This lever holds a prosthetic hand's grip once the wearer stops pulling. A pawl catches it at any point of its swing. Angles and radii are about its hub, seen from the side of the hub's flange.

- Hub seat: 8 mm, pressed.
- Torque of up to 5.2 N m enters by a 4 mm rivet at radius 20.5 mm, 13 degrees, and leaves by a 4.9 mm post, slid in, at radius 18.5 mm, -39 degrees.
- The pawl's nose stands at -30.7 degrees, about 26 mm from the hub. It bears with up to 200 N.
- The lever swings 30 degrees anticlockwise and 39 degrees clockwise from this position.
- Falling back on to the pawl may cost 2.5 degrees at most.
- Room across: 2.3 mm between a hub flange and a fixed plate. The rivet is spread on the plate's side.
- Greased, but sweat gets in. Quantity: 300 a year.

A fall-back of 2.5 degrees at a radius of 26 mm means a tooth pitch of about 1.1 mm at most. I take module 0.3 as if on a wheel of 176 teeth: pitch radius 26.4 mm, 2.05 degrees a tooth. The toothed edge runs from about -61 to +10 degrees, which covers the whole swing.

Teeth under 0.7 mm high need true flanks and an even pitch, so they are hobbed, located on the hub bore. The blank is laser-cut from 2 mm 420 while soft. After hobbing it is hardened against wear by the pawl, and both bores are ground.

The post carries 5.2 N m / 18.5 mm = 281 N, which is 29 MPa in its bore. A window lightens the web and leaves a rim of about 3.5 mm under the teeth. The rivet's hole is countersunk, so its spread end sits flush.

The part in build123d (millimetres):

```python
"""Ratchet lever. Its hobbed flanks lie within 0.02 of straight. The face at z = 0 looks towards the fixed plate."""

import math
from build123d import *

FINGER_PIVOT, THUMB_PIVOT = Vector(-6.5, 89), Vector(28.8, 84.2)
LEVER_T = 2
PLAY = 0.1
LEVER_PIVOT = Vector(-10, 54)
GRIP_OPEN = -30
GRIP_END = 39
FINGER_PIN_R, FINGER_PIN_ANGLE, FINGER_LINK_L, FINGER_CRANK_R = 18.5, -39, 31, 23
THUMB_PIN_R, THUMB_PIN_ANGLE, THUMB_LINK_L, THUMB_CRANK_R = 12, 58, 29.5, 16
LUG_WAY = -70
CABLE_X = 20.8
TIE_FROM = 2.5
LEVER_HUB_R = 6
SMALL_EYE_R = 3.2
MODULE = 0.3
TEETH = 176
PRESSURE_ANGLE = 25
NOSE_TOOTH = -15
RATCHET_WINDOW = [(9, -34), (14, -19), (21, -18), (21, -8), (14, -1), (9, 4)]  # radius and angle of its corners' centres
HUB_D = 8
RIVET_D = 4
EYE_R = 3.7
SINK = 0.5  # depth of the countersink that a rivet is spread into
DRIVE_D = 5
WINDOW_R = 1.5


def polar(r, angle):
    return Vector(r * math.cos(math.radians(angle)), r * math.sin(math.radians(angle)))


def bearing(v):
    return math.degrees(math.atan2(v.Y, v.X))


def reach(pivot, r, pin, length, side):
    """The end of a crank of radius r that a link of that length joins to the pin."""
    way = pin - pivot
    return pivot + polar(r, bearing(way) + side * math.degrees(math.acos((r * r + way.length**2 - length**2) / (2 * r * way.length))))


def linkage(grip):
    """The four link pins when the lever has turned so far: finger side and thumb side, each at the lever and at the crank."""
    finger, thumb = LEVER_PIVOT + polar(FINGER_PIN_R, FINGER_PIN_ANGLE - grip), LEVER_PIVOT + polar(THUMB_PIN_R, THUMB_PIN_ANGLE - grip)
    return finger, reach(FINGER_PIVOT, FINGER_CRANK_R, finger, FINGER_LINK_L, 1), thumb, reach(THUMB_PIVOT, THUMB_CRANK_R, thumb, THUMB_LINK_L, 1)


DRIVE_POST, FINGER_PIN, THUMB_RIVET, THUMB_PIN = linkage(0)
ARM_TURN = LUG_WAY + 90
ARM_TIE = Vector(CABLE_X + SMALL_EYE_R - EYE_R, -TIE_FROM)
TIE = LEVER_PIVOT + ARM_TIE.rotate(Axis.Z, ARM_TURN)
SECTOR_R, TOOTH_PITCH = MODULE * TEETH / 2, 360 / TEETH
TIP_R = SECTOR_R + MODULE
ROOT_R = SECTOR_R - 1.25 * MODULE
VEE_R = SECTOR_R - math.pi * MODULE / 4 / math.tan(math.radians(PRESSURE_ANGLE))  # where the two flanks of a gap would meet


def belt(*circles):
    """The face inside a belt laid anticlockwise round circles (centre, radius); it passes those of negative radius on the other side."""
    runs = []
    for (a, ra), (b, rb) in zip(circles, circles[1:] + circles[:1]):
        a, b = Vector(a), Vector(b)
        out = polar(1, bearing(b - a) - math.degrees(math.acos((ra - rb) / (b - a).length)))
        runs.append((a + out * ra, b + out * rb))
    edges = []
    for (p, q), (r, _) in zip(runs, runs[1:] + runs[:1]):
        edges.append(Edge.make_line(p, q))
        if (r - q).length > 1e-6:
            edges.append(Edge.make_tangent_arc(q, (q - p).normalized(), r))
    return Face(Wire(edges))


def holes(bores):
    return [Face(Wire.make_circle(d / 2)).translate(centre) for centre, d in bores]


def window(corners):
    return Face(Wire.make_polygon(corners).offset_2d(WINDOW_R))


def sink(centre, d, z, way):
    """The countersink that a rivet's end is spread into, in the face at z that looks that way."""
    return Solid.make_cone(d / 2 + SINK, d / 2, SINK, Plane((centre.X, centre.Y, z), z_dir=(0, 0, -way)))


RATCHET_RIVET = (TIE - LEVER_PIVOT, RIVET_D, 0, -1)
RATCHET_BORES = [(Vector(0, 0), HUB_D), (DRIVE_POST - LEVER_PIVOT, DRIVE_D)]


def vee(angle, side, r, apex=VEE_R):
    """The point at that height on a flank of the tooth gap at that angle."""
    return polar(apex, angle) + polar((r - apex) / math.cos(math.radians(PRESSURE_ANGLE)), angle + side * PRESSURE_ANGLE)


GAPS = range(NOSE_TOOTH + math.floor(GRIP_OPEN / TOOTH_PITCH), NOSE_TOOTH + math.ceil(GRIP_END / TOOTH_PITCH) + 1)


def ratchet_blank():
    """The ratchet lever before hobbing. The post that takes the torque out sits in its second bore."""
    first, last, tie = (GAPS[0] - 0.7) * TOOTH_PITCH, (GAPS[-1] + 0.7) * TOOTH_PITCH, TIE - LEVER_PIVOT
    with BuildSketch() as blank:
        add(belt(((0, 0), LEVER_HUB_R), (polar(ROOT_R - 2.5, first + 4), 2), (polar(ROOT_R - 2.5, last), 2), (tie, EYE_R)))
        with BuildLine():
            CenterArc((0, 0), TIP_R, first, last - first)
            Polyline(polar(TIP_R, last), polar(ROOT_R - 2, last), (0, 0), polar(TIP_R, first))
        make_face()
        add(window([polar(*corner) for corner in RATCHET_WINDOW]), mode=Mode.SUBTRACT)
        add(holes([*RATCHET_BORES, RATCHET_RIVET[:2]]), mode=Mode.SUBTRACT)
    return blank.sketch.face()


with BuildPart() as lever:
    with BuildSketch():
        add(ratchet_blank())
        for angle in (gap * TOOTH_PITCH for gap in GAPS):
            Polygon(vee(angle, -1, ROOT_R), vee(angle, -1, TIP_R + PLAY), vee(angle, 1, TIP_R + PLAY), vee(angle, 1, ROOT_R), align=None, mode=Mode.SUBTRACT)
    extrude(amount=LEVER_T)
    add(sink(*RATCHET_RIVET), mode=Mode.SUBTRACT)

result = lever.part
```
